At one end of a brush module, an arm must carry the gearmotor that turns the brush, and close the motor's cover on the brush side. Datum: back of the beam at half height; the arm's inner face lies against the beam's end.

- Beam's end: two M6 threads, 17 mm forward, 20 mm above and below.
- Gearmotor: axis 143 mm forward; pilot 32 mm across and 2.5 mm high; four M5 threads on a 50 mm circle, at 45°. Its motor, 57 mm across, lies along the arm, axis 30 mm off the mounting face; this axis passes 25 mm above the brush axis and slopes down to the back at 11°. The gearmotor is sealed to IP65.
- Motor socket: 14 mm across, 22 mm forward, passes through the arm into the beam.
- Cover: slips over the arm from outside. Inside it is 95 mm high, with a round nose about the brush axis and its back at the datum. Six M4 screws: 110 and 130 mm forward, top and bottom, and two in the back 18 mm off the middle; all 11 mm out from the arm's inner face.
- Torque 10 N m peak; gearmotor and half the brush weigh 3.1 kg.
- Spray. 600 a year.

Since the cover needs a floor and the motor needs a mounting plate, I make them one sheet: 3 mm 5052, laser cut with three bends, tumbled and powder coated. The motor's face lies flat on it and loses heat into it.

The outline follows the inside of the cover, with 0.4 mm of play at top, bottom and nose to leave room for paint. The bend reliefs leave two openings of about 7.5 mm square at the back corners and two slots 3 mm wide at the nose. Some spray gets in there; the IP65 gearmotor stands it, and the lower openings let it out. Flanges at top, bottom and back stiffen the sheet and hold press-in nuts for the six cover screws. The holes for these nuts start only 2.3 mm from the bends and would be pulled oval, so they are laser cut at 4 mm and drilled to 5.4 mm after bending. The flanges at top and bottom reach 19 mm from the inner face: enough for screws at 11 mm, and short enough to pass beside the round motor.

A 32.3 mm hole centres the pilot, and a 16 mm hole lets the socket through. Peak torque and weight give 10 + 3.1 x 9.81 x 0.126 = 14 N m at the beam. Two M6 screws 40 mm apart share it as a couple of 350 N.

The model, in FreeCAD:

```python
"""Drive arm."""

import math
import FreeCAD as App
import Part
from FreeCAD import Vector

X, Y, Z = Vector(1, 0, 0), Vector(0, 1, 0), Vector(0, 0, 1)
SIDES = (1, -1)
CLEAR = {3: 3.4, 4: 4.5, 5: 5.5, 6: 6.6, 8: 9}
CLINCH = {3: (4.2, 6.3, 1.5), 4: (5.4, 7.9, 2), 5: (6.4, 8.7, 2)}  # hole, body, height
THIN = 1.5
STOUT = 3
BRUSH_S = 143
NEST = 0.4  # play a side where coated pieces go over or into one another
END_PLATE_SCREWS = [(17, s * 20) for s in SIDES]
MOTOR_PILOT = 32
MOTOR_PCD = 50
MOTOR_LEAD_S = 22
MOTOR_SOCKET = 14
COVER_R = 49
COVER_SCREW_OUT = 11
COVER_TOP_SCREWS = (110, 130)
COVER_BACK_SCREW = 18


def along(point, length, degrees):
    return point[0] + length * math.cos(math.radians(degrees)), point[1] + length * math.sin(math.radians(degrees))


def circle_of(diameter, count, start=0):
    return [along((0, 0), diameter / 2, start + k * 360 / count) for k in range(count)]


def outline(*corners):
    """A closed face through corners (point, radius); radius 0 is a sharp corner."""
    edges, ends = [], []
    for i, (point, radius) in enumerate(corners):
        start = end = point
        if radius:
            back = (corners[i - 1][0] - point).normalize()
            ahead = (corners[(i + 1) % len(corners)][0] - point).normalize()
            half = back.getAngle(ahead) / 2
            start = point + back * (radius / math.tan(half))
            end = point + ahead * (radius / math.tan(half))
            middle = point + (back + ahead).normalize() * (radius / math.sin(half) - radius)
            edges.append(Part.Arc(start, middle, end).toShape())
        ends.append((start, end))
    for (_, a), (b, _) in zip(ends, ends[1:] + ends[:1]):
        edges.append(Part.LineSegment(a, b).toShape())
    return Part.Face(Part.Wire(Part.sortEdges(edges)[0]))


def bent(thickness, width, *middle):
    """Bent sheet about its middle line, extruded by the vector width; the inside radius is one thickness."""
    normal = Vector(width).normalize()
    points = [Vector(*p) for p in middle]
    ways = [(b - a).normalize() for a, b in zip(points, points[1:])]
    faces = {1: [], -1: []}
    for point, before, after in zip(points, [ways[0], *ways], [*ways, ways[-1]]):
        mitre = normal.cross(before + after) * (thickness / 2 / (1 + before.dot(after)))
        turning = before.cross(after).dot(normal)
        for side, corners in faces.items():
            radius = 0
            if abs(turning) > 1e-6:
                radius = thickness if turning * side > 0 else 2 * thickness
            corners.append((point + mitre * side, radius))
    return outline(*faces[1], *reversed(faces[-1])).extrude(width)


def holes(diameter, axis, *centres):
    length = 16
    return [Part.makeCylinder(diameter / 2, length, Vector(*c) - axis * (length / 2), axis) for c in centres]


MOTOR_SCREWS = circle_of(MOTOR_PCD, 4, 45)


def cover_screws():
    """(s, t, the way out) of the screws that hold a drive cover."""
    return [(s, e * COVER_R, Z * e) for s in COVER_TOP_SCREWS for e in SIDES] + [
        (-THIN, e * COVER_BACK_SCREW, X * -1) for e in SIDES
    ]


nose, web, reach = COVER_R - THIN - NEST, STOUT / 2, 19
t, flat, relief = nose - STOUT / 2, nose - 2.5 * STOUT, BRUSH_S - STOUT

sides = Part.makePolygon([
    Vector(BRUSH_S, 0, nose),
    Vector(BRUSH_S, 0, flat),
    Vector(2 * STOUT, 0, flat),
    Vector(2 * STOUT, 0, -flat),
    Vector(BRUSH_S, 0, -flat),
    Vector(BRUSH_S, 0, -nose),
])
tip = Part.Arc(Vector(BRUSH_S, 0, -nose), Vector(BRUSH_S + nose, 0, 0), Vector(BRUSH_S, 0, nose)).toShape()
plate = Part.Face(Part.Wire(sides.Edges + [tip])).extrude(Y * STOUT)

start = 2.5 * STOUT
channel = bent(
    STOUT, X * (relief - start),
    (start, reach, t), (start, web, t), (start, web, -t), (start, reach, -t),
)
back_wall = bent(STOUT, Z * (2 * flat), (web, reach, -flat), (web, web, -flat), (10, web, -flat))
arm = plate.multiFuse([channel, back_wall]).removeSplitter()

cutters = holes(MOTOR_PILOT + 0.3, Y, (BRUSH_S, web, 0))
cutters += holes(CLEAR[5], Y, *[(BRUSH_S + s, web, t) for s, t in MOTOR_SCREWS])
cutters += holes(CLEAR[6], Y, *[(s, web, t) for s, t in END_PLATE_SCREWS])
cutters += holes(MOTOR_SOCKET + 2, Y, (MOTOR_LEAD_S, web, 0))
for s, t, out in cover_screws():
    cutters += holes(CLINCH[4][0], out, (s, COVER_SCREW_OUT, t))

result = arm.cut(cutters)
Part.show(result)
```
